- Middle piece of a two-axis joint at the end of a positioner's strut.
- Datum: axis of the plate pin. The fork pin crosses it at 90°, 4 mm above. Both are 3 mm.
- The plate pin turns in two flanged bearings held by this part: 8 mm outside, 3 mm wide in all, flange 9.2 × 0.6 mm. The whole stands in a pocket 16 mm wide along the pin and 6 mm deep below its axis, with a 0.5 mm shim at each end.
- The fork pin is fixed in this part. It turns in bearings in two fork ears, whose inner faces are 15.2 mm apart. The inner rings are flush with those faces and 4.6 mm across.
- The fork's floor is 8 mm above the fork pin.
- Load 40 N, peak 100 N; swing ±15° on both axes.
- 1,200 a year.

The pocket sets the width. Two flanges and two shims take 2.2 mm of its 16 mm, so a body of 13.7 mm leaves 0.1 mm.

One 8 mm bore runs right through for both bearings, so they share one axis. Its lower wall is 1.2 mm thick at a radius of 5.2 mm, which swings in the 6 mm pocket with 0.8 mm to spare. The fork pin's hole breaks into this bore in the middle. That does no harm: the bearings sit at the ends, and the two pins pass with 1 mm between them.

The arms are 14 mm long between the ears. A boss of 4.4 mm on each end stands out 0.55 mm, so the cross touches only the inner ring and never the ear or the shield. That leaves 0.05 mm a side.

It is milled from 303 stainless, which cuts cleanly for 1,200 small pieces a year, then tumbled and passivated. The fork pin and both bearings are bonded in.

CAD program (CadQuery, mm):

```python
"""Cross."""

import math
import cadquery as cq

lead_in = 0.3                         # chamfer at both ends of the bearing bore
pin_d = 3
pin_offset = 4
joint_bearing_d = 8
cross_r, cross_w, cross_len, cross_arm_h, cross_boss_d, cross_boss_h = 5.2, 13.7, 14, 6, 4.4, 0.55


def cross_profile():
    low, high, half = pin_offset - cross_arm_h / 2, pin_offset + cross_arm_h / 2, cross_len / 2
    reach = math.atan2(low, half) - math.acos(cross_r / math.hypot(low, half))
    x, z = cross_r * math.cos(reach), cross_r * math.sin(reach)
    return (
        cq.Workplane("XZ")
        .moveTo(x, z)
        .lineTo(half, low)
        .lineTo(half, high)
        .lineTo(-half, high)
        .lineTo(-half, low)
        .lineTo(-x, z)
        .threePointArc((0, -cross_r), (x, z))
        .close()
    )


pin_plane = cq.Workplane("YZ", origin=(0, 0, pin_offset))
boss_reach = cross_len / 2 + cross_boss_h

# bosses that meet the inner rings only
bosses = pin_plane.circle(cross_boss_d / 2).extrude(boss_reach, both=True)
pin_hole = cq.Workplane("YZ", origin=(0, 0, pin_offset)).circle(pin_d / 2).extrude(boss_reach + 1, both=True)
bearing_bore = cq.Workplane("XZ").circle(joint_bearing_d / 2).extrude(cross_w / 2, both=True)

cross = (
    cross_profile()
    .extrude(cross_w / 2, both=True)
    .union(bosses)
    .cut(pin_hole)
    .cut(bearing_bore)
)
cross = (
    cross.edges("%CIRCLE")
    .filter(lambda e: abs(e.radius() - joint_bearing_d / 2) < 1e-4)
    .chamfer(lead_in)
)

result = cross
```
